Inside the door of a metal evaporator, each of two windows needs a cover that swings aside when the operator wants to look. Without it, metal vapour blinds the glass. Yearly need: 40.

Datum: the axis of a level stainless shaft, 5.95 mm across, which the operator turns from outside. The cover is fixed to the shaft for good and runs against a bush face. The window's tube has its centre 110 mm straight below the shaft; its bore is 95.6 mm, and its end lies 4.5 mm beyond the bush face, on the window's side. A ledge 94 mm above the shaft should stop the cover at the end of its swing, either way, with the window fully clear.

Only friction holds the shaft where it is set, so weight matters. The cover works in vacuum, gets coated, and is blasted clean.

Friction has to hold the flap at any angle, so it is a flat blank of 1 mm stainless 304, cut by laser. It weighs about 86 g and pulls with roughly 0.085 N m when level; 2 mm sheet would double that. Stainless also takes blasting and can be welded to the shaft.

The disc is 110 mm across and centred 110 mm below the shaft. It overlaps the 95.6 mm bore by 7 mm all round, which covers the slanting paths through the 4.5 mm gap.

The same disc serves as the stop. When it has swung 110.8°, its centre is 39 mm above the shaft and its rim reaches 39 + 55 = 94 mm, where it meets the ledge. By then the window is well clear, so no separate stop is needed.

A 20 mm wide arm joins disc and shaft and runs 10 mm past the axis, which leaves metal all round the 6 mm hole for the weld.

CAD program (CadQuery, mm):

```python
"""Window flap."""

import cadquery as cq

FLAP_ARM = 110
FLAP_D = 110
FLAP_T = 1

arm = (
    cq.Workplane("XY")
    .moveTo(0, (10 - FLAP_ARM) / 2)
    .rect(20, FLAP_ARM + 10)
    .extrude(FLAP_T)
    .edges("|Z")
    .fillet(8)
)
pivot = cq.Workplane("XY").circle(6 / 2).extrude(FLAP_T)

result = (
    cq.Workplane("XY")
    .moveTo(0, -FLAP_ARM)
    .circle(FLAP_D / 2)
    .extrude(FLAP_T)
    .union(arm)
    .cut(pivot)
)
```
